Three bought carbon blades must be joined to a drone's rotor shaft so that they fold forward by 93 degrees for transport, yet droop back by no more than 1 degree, because the wing is close behind.

Each root is 8 mm thick, rounded to 6 mm about a bushed 5 mm hole, and its edges are rounded by 1.5 mm. That hole is 274 mm from the tip, and the rotor's radius is 305. A thin disc spring, 10 mm across, sits on each side of the root and takes 0.35 mm when pressed. The hinge pin is a shoulder screw: a 5 mm shoulder, 16 mm long from the head, then an M4 thread with a lock nut. At 4,500 rpm each blade pulls out with about 1 kN.

The part sits on a flat face, 31 mm across, with a 9.98 mm spigot in the middle and two 3 mm drive pins at 10.5 mm radius. A cap, 29 mm across, clamps it from the front. Shaft torque peaks at 3.3 N m. 120 a year, two per aircraft.

The blade's length and the rotor's radius put the hinge pins at 305 - 274 = 31 mm from the shaft. From a 31 mm hub, three arms, 18 mm wide, reach out to 40 mm. I mill it from 14.5 mm thick 7075.

Each arm is a fork, 8.7 mm wide: the root and two pressed springs. That leaves cheeks of 4.65 mm. The screw's shoulder fills only 16 - 4.65 - 8.7 = 2.65 mm of the cheek at the nut. With half of the 1 kN there, that cheek sees 500 / (2.65 x 5) = 38 MPa of bearing pressure, so strength is no worry. The pin holes are reamed through both cheeks at once, to keep them in line.

The springs set the radius of the forks' inner corners: 1.5 mm, which a 3 mm cutter leaves. The corners start 6.5 - 1.5 = 5 mm from the pin's axis, just where a spring's rim ends, so it lies flat on the cheek. A 2.2 mm radius would start at 4.3 mm; the rim would ride 0.11 mm up the corner and the spring would sit askew. The blades fold to about 94.6 degrees, past the 93 needed, before the roots meet the forks' inner ends.

The forks are open toward the front, so the blades can fold that way only. At the back a land about 2.3 mm thick remains, and the root's underside rests on it after 1 degree of droop.

The spigot centres the yoke in its 10 mm bore. The drive pins enter 3.1 mm holes and carry 3.3 / 0.021 = 157 N each.

The part in OpenSCAD (millimetres):

```openscad
// Hub yoke.

$fn = 96;
eps = 0.01;

LEAD_IN = 0.4;
SHOULDER_D = 5;
HUB_D = 31;
SPIGOT_D = 10;
DRIVE_PIN_R = 10.5;
YOKE_T = 14.5;
YOKE_ARM = 18;
YOKE_REACH = 40;
BOLT_R = 31;
BOLT_Z = 8.5;
SLOT_FLOOR = 6.5;
SLOT_R = 1.5;
DRIVE_PIN_HOLE = 3.1;
ROOT_T = 8;
ROOT_R = 6;
FOLD = [-94.6, 1];
SPRING_GAP = 0.35;
LAND_Z = BOLT_Z - ROOT_R - (YOKE_REACH - BOLT_R) * tan(FOLD[1]);

INNER_FILLET = 4.5;
TIP_FILLET = 1.2;


module polar(r, count, first = 0) {
    for (k = [0 : count - 1])
        rotate(first + 360 * k / count)
            translate([r, 0, 0])
                children();
}

module rounded_rectangle(size, r) {
    offset(r = r)
        offset(delta = -r)
            square(size, center = true);
}

module outline() {
    difference() {
        offset(r = -INNER_FILLET)
            offset(delta = INNER_FILLET)
                union() {
                    circle(d = HUB_D);
                    polar(YOKE_REACH / 2, 3)
                        rounded_rectangle([YOKE_REACH, YOKE_ARM], TIP_FILLET);
                }
        polar(DRIVE_PIN_R, 2, 90)
            circle(d = DRIVE_PIN_HOLE);
    }
}

module spigot_bore() {
    translate([0, 0, -eps])
        cylinder(d = SPIGOT_D, h = YOKE_T + 2 * eps);
    for (end = [0, 1])
        translate([0, 0, end * YOKE_T])
            rotate([end == 1 ? 0 : 180, 0, 0])
                translate([0, 0, -LEAD_IN])
                    cylinder(r1 = SPIGOT_D / 2, r2 = SPIGOT_D / 2 + LEAD_IN + eps, h = LEAD_IN + eps);
}

module yoke() {
    difference() {
        linear_extrude(YOKE_T)
            outline();

        // the forks; their corners start where the springs' rims end
        translate([0, 0, LAND_Z])
            linear_extrude(YOKE_T)
                polar(BOLT_R - SLOT_FLOOR + 10, 3)
                    rounded_rectangle([20, ROOT_T + 2 * SPRING_GAP], SLOT_R);

        spigot_bore();

        translate([0, 0, BOLT_Z])
            polar(BOLT_R, 3)
                rotate([90, 0, 0])
                    cylinder(d = SHOULDER_D, h = YOKE_ARM + 2 * eps, center = true);
    }
}

yoke();
```
